A nut turning at 4,000 rpm at the front of a servo actuator needs an enclosure that also carries the front cap; it takes no thrust, but sees oil mist and about 100 °C. Measured forward from the front face of a 140 mm square block, it locates in a 126 H7 recess, free to 5 mm deep, with four M6 screws on a 137 mm circle on the square's diagonals, and all of it must pass a 148 mm bore. The cap seats 50 mm ahead, with a 93.96 mm spigot 4 mm long and four M4 screws on a 105 mm circle, also on the diagonals. The turning parts are 80 mm across; on top, 35 mm ahead, a grease nipple reaches radius 43 mm and is served through an M12 plug (head 17 × 4, shank 9, sealing ring 1.5 thick) that must not stand proud. We need 300 a year.

The load is small and the seats must be concentric, so I turn it from hollow 6061 bar and mill the rim to the 140 mm square.

The front 28 mm has a 94 mm bore in a 123 mm outside. That 14.5 mm wall holds the cap's M4 threads and the plug. The plug's seat is sunk 6.7 mm below the outside so that its head ends flush with a 23 mm flat, and 7.8 mm of M12 thread remains below it. Behind, the bore opens to 112 mm and the wall drops to 5.5 mm; a plug there would have no metal to screw into.

The rim is 6 mm thick and 147.7 mm across, so it passes the machine's bore. The 10 mm M6 heads just fit on it, 0.5 mm clear of the fillet at the barrel. A 125.96 mm spigot, 4 mm long, centres the piece in the recess.

The model, in build123d:

```python
"""Front housing. Encloses the turning nut; its rim is cut back to the flange's square.
The origin is on the front face, where the cap seats; Z runs to the rear, so that the block's front face is at z = 50, and Y points up.
The _AT figures count to the rear from the block's mounting face, which lies PILOT_H behind its front face."""

import math
from build123d import *

SPIGOT_PLAY = 0.04
EDGE, LEAD_IN = 0.5, 1
PITCH = {2.5: 0.45, 3: 0.5, 4: 0.7, 5: 0.8, 6: 1, 12: 1.75, 16: 1.5}
TAP_DRILL = {2.5: 2.05, 3: 2.5, 4: 3.3, 5: 4.2, 6: 5, 12: 10.2, 16: 14.5}
CLEAR = {2.5: 2.9, 3: 3.4, 4: 4.5, 5: 5.5, 6: 6.6, 8: 9}
FLANGE = 140
PILOT_D = 148
PILOT_H = 3
RECESS_D = 126
NUT_FLANGE_AT = -44
NUT_FLANGE_T = 12
GREASE_AT = NUT_FLANGE_AT + NUT_FLANGE_T / 2
HOUSING_D, HOUSING_L, RIM_T, RIM_PCD = 123, 50, 6, 137
RIM_D = PILOT_D - 0.3  # passes freely through the machine's bore, ahead of the pilot
HOUSING_AT = -PILOT_H - HOUSING_L
HOUSING_BORE, HOUSING_HOLLOW, HOUSING_WALL_L, SPIGOT_L = 94, 112, 28, 4
CAP_PCD = 105
PLUG_HEAD = 4
PLUG_THREAD = 12
PLUG_WASHER_T = 1.5
SPOT_D, SPOT_R, PLUG_SINK_D = 23, 60.3, 18
PLUG_SEAT_R = SPOT_R - PLUG_HEAD - PLUG_WASHER_T


def contour(*corners):
    """A turned contour through (diameter, z) corners. A third figure breaks the corner: a chamfer if positive, a radius if negative.
    Gives (diameter, z, radius of the arc that ends there); the radius is positive if the arc turns left in the r-z plane."""
    nodes = []
    for k, (d, z, *size) in enumerate(corners):
        if not size:
            nodes.append((d, z, 0))
            continue
        here = Vector(d / 2, z)
        back, on = ((Vector(corners[k + i][0] / 2, corners[k + i][1]) - here).normalized() * abs(size[0]) for i in (-1, 1))
        arc = 0 if size[0] > 0 else math.copysign(size[0], on.cross(back).Z)
        nodes += [(2 * (here + back).X, (here + back).Y, 0), (2 * (here + on).X, (here + on).Y, arc)]
    return nodes


def wall(outside, inside):
    """Outer and inner contour of a turned piece, each front to rear; the ends may be broken like any corner."""
    outer = contour((0, outside[0][1]), *outside, (0, outside[-1][1]))[1:-1]
    inner = contour((1000, inside[0][1]), *inside, (1000, inside[-1][1]))[1:-1]
    return outer, inner


def half_section(outer, inner):
    """The section to revolve about Z."""
    with BuildSketch(Plane.XZ, mode=Mode.PRIVATE) as section:
        with BuildLine():
            for nodes in (outer, inner):
                for (d0, z0, _), (d1, z1, arc) in zip(nodes, nodes[1:]):
                    if arc:
                        RadiusArc((d0 / 2, z0), (d1 / 2, z1), -arc)
                    else:
                        Line((d0 / 2, z0), (d1 / 2, z1))
            for end in (0, -1):
                Line((outer[end][0] / 2, outer[end][1]), (inner[end][0] / 2, inner[end][1]))
        make_face()
    return section.sketch


def polar(r, angle):
    return r * math.cos(math.radians(angle)), r * math.sin(math.radians(angle))


def bolt_circle(pcd, count, start=0):
    return [polar(pcd / 2, start + 360 * k / count) for k in range(count)]


def facing(z, way):
    """A work plane at z with the piece's own X and Y, for holes from the front (-1) or from the rear (1)."""
    return lambda spots: [Location((x, y, z), (0 if way > 0 else 180, 0, 0)) for x, y in spots]


def radial(r, angle, z):
    """A place on a round piece, its Z pointing outward and its X along the piece."""
    return Location(Plane((*polar(r, angle), z), x_dir=(0, 0, 1), z_dir=(*polar(1, angle), 0)))


def drill_depth(size, depth):
    """Blind holes are drilled three pitches deeper than their thread."""
    return depth + 3 * PITCH[size]


def tapped(places, size, depth):
    with Locations(*places):
        for d, deep in ((size, depth), (TAP_DRILL[size], drill_depth(size, depth))):
            Cylinder(d / 2, deep, align=(Align.CENTER, Align.CENTER, Align.MAX), mode=Mode.SUBTRACT)


def bored(places, d, depth):
    with Locations(*places):
        Cylinder(d / 2, depth, align=(Align.CENTER, Align.CENTER, Align.MAX), mode=Mode.SUBTRACT)


RIM_SPOTS = bolt_circle(RIM_PCD, 4, 45)
CAP_SPOTS = bolt_circle(CAP_PCD, 4, 45)
THREAD_DEPTH = {"rim": 12, "retainer": 13, "tie": 13, "cap": 10, "coupling": 10, "nut": 15, "cover": 10, "spacer": 7.5, "base": 5.3}
HOUSING_WALL = wall(
    [(HOUSING_D, 0, LEAD_IN), (HOUSING_D, HOUSING_L - RIM_T, -1.5), (RIM_D, HOUSING_L - RIM_T, EDGE), (RIM_D, HOUSING_L, EDGE),
     (RECESS_D - SPIGOT_PLAY, HOUSING_L), (RECESS_D - SPIGOT_PLAY, HOUSING_L + SPIGOT_L, EDGE)],
    [(HOUSING_BORE, 0, EDGE), (HOUSING_BORE, HOUSING_WALL_L), (HOUSING_HOLLOW, HOUSING_WALL_L), (HOUSING_HOLLOW, HOUSING_L + SPIGOT_L, EDGE)])
PLUG_Z = GREASE_AT - HOUSING_AT

with BuildPart() as housing:
    revolve(half_section(*HOUSING_WALL), Axis.Z)
    Box(FLANGE, FLANGE, 4 * HOUSING_L, mode=Mode.INTERSECT)
    bored(facing(HOUSING_L, 1)(RIM_SPOTS), CLEAR[6], RIM_T)
    tapped(facing(0, -1)(CAP_SPOTS), 4, THREAD_DEPTH["cap"])
    top = [radial(HOUSING_D / 2, 90, PLUG_Z)]
    bored(top, SPOT_D, HOUSING_D / 2 - SPOT_R)
    bored(top, PLUG_SINK_D, HOUSING_D / 2 - PLUG_SEAT_R)
    tapped(top, PLUG_THREAD, HOUSING_D / 4)

result = housing.part
```
